A pan head screw turns against a painted equipment ear, and this part goes between them to save the paint and hide the head's edge. All sizes are about the screw's axis: the head is 10 mm across with a flat underside, a 0.3 mm edge radius and a side that is straight up to 1.8 mm and then rounds over; below it the neck is 5.26 mm and the thread 6 mm; the ear has a slot 7 mm wide. The clamp load reaches 2.5 kN at 10 to 40 °C in dry rooms. Another screw with the same part can sit 12.7 mm away, and the two may shift on their screws to clear each other. The part should add well under 1 g, and 5 million are needed a year.

Soft on paint, light and cheap by the million points to a moulded part, here in black PA6. It weighs about 0.25 g.

It is a cup. The 6.4 mm bore passes the thread, and the 10.5 mm cup leaves 0.25 mm around the head. Its 2.4 mm depth covers the straight part of the head's side. A rim of about 1.2 mm, equal to the floor so that the part cools evenly, brings the outside to 13 mm. That covers the slot by 3 mm a side but overlaps a neighbour at 12.7 mm by 0.3 mm, so each shifts 0.15 mm, within about 0.2 mm of play.

The two-plate mould parts at the flat underside. Cup, bore and outside have 1° of draft, and three ejector pins push on the floor, leaving marks 0.05 mm deep.

Less these marks, the head bears on about 29 mm², or 85 MPa at full load, and more beside the slot. PA6 creeps at that, so loss of clamp load must be tested.

The model, in CadQuery:

```python
"""Washer."""

from math import radians, tan
import cadquery as cq

WASHER_D = 13
WASHER_H = 3.6
WASHER_BORE = 6.4  # ISO 273 fine clearance for M6
CUP_D = 10.5
FLOOR = 1.2
DRAFT = 1
WASHER_R = 0.35
BORE_R = 0.15
MARK_D = 1.4  # ejector marks
MARK_DEPTH = 0.05
MARK_CIRCLE = 8.3

slope = tan(radians(DRAFT))
washer = (
    cq.Workplane("XZ")
    .polyline([
        (WASHER_BORE / 2, 0),
        (WASHER_D / 2, 0),
        (WASHER_D / 2 - WASHER_H * slope, WASHER_H),
        (CUP_D / 2 + (WASHER_H - FLOOR) * slope, WASHER_H),
        (CUP_D / 2, FLOOR),
        (WASHER_BORE / 2 + FLOOR * slope, FLOOR),
    ])
    .close()
    .revolve(360, (0, 0, 0), (0, 1, 0))
)

# upper rim of the bore, then the cup's corner and both rims of the wall
washer = washer.edges(cq.selectors.RadiusNthSelector(1)).fillet(BORE_R)
washer = (
    washer.edges("%CIRCLE")
    .filter(lambda e: e.radius() > MARK_CIRCLE / 2 and e.Center().z > FLOOR / 2)
    .fillet(WASHER_R)
)

mark = cq.Solid.makeCone(
    MARK_D / 2, MARK_D / 2 - MARK_DEPTH, MARK_DEPTH, dir=cq.Vector(0, 0, -1)
)
marks = (
    cq.Workplane("XY", origin=(0, 0, FLOOR))
    .polarArray(MARK_CIRCLE / 2, 0, 360, 3)
    .eachpoint(lambda loc: mark.moved(loc))
)

result = washer.cut(marks)
```
